On the vehicle's side, this cover closes a hub-motor wheel and carries its main bearing. Heights count outward from the rim's end face.
- Rim: 111 mm across, with a 97 mm mouth 5 mm deep, sealed by an O-ring, 94 × 1.5. Eight M3 threads lie on a 103 mm circle.
- Bearing 6003 (35 × 10 mm), from 4.5 to 14.5 mm. The cover turns with its outer ring and must hold it both ways.
- Shaft seal 17 × 32 × 7, from 16.5 to 23.5 mm, fitted from outside after the cover is on the shaft.
- Inside, a still circuit board lies level with the rim's face out to radius 43.3 mm. Its wires stand up to 1.5 mm higher, within radius 42 mm.
- The cover may reach 30 mm.
- Bearing load 172 N, shocks of 516 N; up to 87 °C; splash and dust outside. Build rate: 1,500 a year.

Spigot and bearing seat must run true, or the motor's air gap suffers. The cover is therefore turned from 6061-T6, with both cut in one chucking.

The spigot has 0.09 mm of play in the rim's mouth and carries the O-ring in a groove 1.1 mm deep. The bearing goes in from inside against a 2 mm shoulder, and a circlip groove holds its other face. Its outer ring turns under the load, so the seat is 0.03 mm tight. Aluminium loses that press near 90 °C, and retaining compound secures the ring.

Outside the shoulder, a bore 7.5 mm deep with a 10° entry takes the seal. The boss is 43 mm across, which leaves 4 mm of wall round the bearing, and ends at 24 mm.

A trough 3 mm deep round the boss clears the board's wires. The outer face is raised to 6 mm there, so 3 mm of wall remains. Countersunk holes let the screw heads lie flush in the 3 mm flange.

The part in FreeCAD (millimetres):

```python
"""Inner cover."""

from math import radians, sin, tan

import FreeCAD as App
import Part
from FreeCAD import Vector

LEAD_IN = 0.4  # chamfer on the bearing seat, the spigot and the flange's edge toward the rim
EDGE_BREAK = 0.2
SLIP = 0.09  # play of a spigot, on the diameter: H8/f8
COVER_D = 113
FLANGE_T = 3
SCREWS = 8
SCREW_CIRCLE = 103
SCREW_HOLE_D = 3.4
SUNK_D = 6.72
O_GROOVE_W, O_GROOVE_DEPTH = 2.1, 1.15  # 23 % squeeze
SHEET_T = 0.5
SHEETS = 52
STACK_TOP = 12
STACK_L = SHEETS * SHEET_T
STACK_BOTTOM = STACK_TOP - STACK_L
RIM_MOUTH, RIM_MOUTH_L = 97, 5  # the inner cover's O-ring seals here
RIM_BOTTOM = STACK_BOTTOM - RIM_MOUTH_L
LARGE_D = 35
LARGE_W = 10
LARGE_Z = -33.5
LARGE_PRESS = 0.03
BORE_CLIP_GROOVE_D = 37
BORE_CLIP_GROOVE_W = 1.6
SEAL_D = 32
SEAL_BORE_L = 7.5
SEAL_ENTRY_L = 1.2
SEAL_ENTRY_ANGLE = 10
RECESS_ROUND = 2
INNER_FOOT_D, INNER_TOP_D, INNER_TOP_H, INNER_BLEND = 93, 87, 6, 3
INNER_SPIGOT_L, INNER_SPIGOT_BORE = 4.5, 90
DISH_DEPTH, DISH_ROUND = 1, 1
TROUGH_D, TROUGH_DEPTH = 86, 3  # room for the Hall board, round the bearing boss
INNER_BOSS_D, INNER_BOSS_CHAMFER = 43, 2
SHOULDER_BORE, SHOULDER_L = 29, 2
LARGE_SEAT_H = RIM_BOTTOM - LARGE_Z
INNER_BOSS_H = LARGE_SEAT_H + SHOULDER_L + SEAL_BORE_L
SEAL_ENTRY = SEAL_ENTRY_L * tan(radians(SEAL_ENTRY_ANGLE))


def profile(*corners):
    """A face in the XZ plane, each corner given by diameter, height and rounding radius."""
    points = [Vector(d / 2, 0, z) for d, z, r in corners]
    arcs, ends = [], []
    for i, (d, z, r) in enumerate(corners):
        p = points[i]
        if r == 0:
            arcs.append(None)
            ends.append((p, p))
            continue
        u = (points[i - 1] - p).normalize()
        v = (points[(i + 1) % len(points)] - p).normalize()
        half = u.getAngle(v) / 2
        start, end = p + u * (r / tan(half)), p + v * (r / tan(half))
        middle = p + (u + v).normalize() * (r / sin(half) - r)
        arcs.append(Part.Arc(start, middle, end).toShape())
        ends.append((start, end))
    edges = []
    for i, arc in enumerate(arcs):
        start, end = ends[i - 1][1], ends[i][0]
        if (end - start).Length > 1e-6:
            edges.append(Part.LineSegment(start, end).toShape())
        if arc:
            edges.append(arc)
    return Part.Face(Part.Wire(edges))


def circles(part, *sizes):
    """The part's round edges about z, each given by diameter and height."""
    rounds = [e for e in part.Edges if isinstance(e.Curve, Part.Circle)]
    return [e for e in rounds for d, z in sizes
            if abs(2 * e.Curve.Radius - d) < 0.001 and (e.Curve.Center - Vector(0, 0, z)).Length < 0.001]


seat_d, spigot_d = LARGE_D - LARGE_PRESS, RIM_MOUTH - SLIP
groove_d = RIM_MOUTH - 2 * O_GROOVE_DEPTH
clip_z = LARGE_SEAT_H - LARGE_W

section = profile(
    # spigot and O-ring groove
    (INNER_SPIGOT_BORE, -INNER_SPIGOT_L, 0),
    (spigot_d, -INNER_SPIGOT_L, 0),
    (spigot_d, -O_GROOVE_W, 0),
    (groove_d, -O_GROOVE_W, 0),
    (groove_d, 0, 0),
    # flange, raised top and boss
    (COVER_D, 0, 0),
    (COVER_D, FLANGE_T, 0),
    (INNER_FOOT_D, FLANGE_T, INNER_BLEND),
    (INNER_TOP_D, INNER_TOP_H, INNER_BLEND),
    (INNER_BOSS_D, INNER_TOP_H, INNER_BLEND),
    (INNER_BOSS_D, INNER_BOSS_H, 0),
    # seal bore and shoulder
    (SEAL_D + 2 * SEAL_ENTRY, INNER_BOSS_H, 0),
    (SEAL_D, INNER_BOSS_H - SEAL_ENTRY_L, 0),
    (SEAL_D, INNER_BOSS_H - SEAL_BORE_L, 0),
    (SHOULDER_BORE, INNER_BOSS_H - SEAL_BORE_L, 0),
    (SHOULDER_BORE, LARGE_SEAT_H, 0),
    # bearing seat and clip groove
    (seat_d, LARGE_SEAT_H, 0),
    (seat_d, clip_z, 0),
    (BORE_CLIP_GROOVE_D, clip_z, 0),
    (BORE_CLIP_GROOVE_D, clip_z - BORE_CLIP_GROOVE_W, 0),
    (seat_d, clip_z - BORE_CLIP_GROOVE_W, 0),
    (seat_d, DISH_DEPTH, 0),
    # trough and dish
    (INNER_BOSS_D, DISH_DEPTH, 0),
    (INNER_BOSS_D, TROUGH_DEPTH, RECESS_ROUND),
    (TROUGH_D, TROUGH_DEPTH, RECESS_ROUND),
    (TROUGH_D, DISH_DEPTH, 0),
    (INNER_SPIGOT_BORE, DISH_DEPTH, DISH_ROUND),
)
cover = section.revolve(Vector(0, 0, 0), Vector(0, 0, 1), 360)

cover = cover.makeChamfer(LEAD_IN, circles(cover, (seat_d, DISH_DEPTH), (spigot_d, -INNER_SPIGOT_L), (COVER_D, 0)))
cover = cover.makeChamfer(EDGE_BREAK, circles(cover, (COVER_D, FLANGE_T)))
cover = cover.makeChamfer(INNER_BOSS_CHAMFER, circles(cover, (INNER_BOSS_D, INNER_BOSS_H)))

# countersunk screw holes, 90 degrees
hole = Part.makeCylinder(SCREW_HOLE_D / 2, FLANGE_T + 1, Vector(SCREW_CIRCLE / 2, 0, -1))
sink = Part.makeCone(0, SUNK_D / 2, SUNK_D / 2, Vector(SCREW_CIRCLE / 2, 0, FLANGE_T - SUNK_D / 2))
screw = hole.fuse(sink)
for i in range(SCREWS):
    cover = cover.cut(screw.rotated(Vector(0, 0, 0), Vector(0, 0, 1), i * 360 / SCREWS))

result = cover
Part.show(result)
```
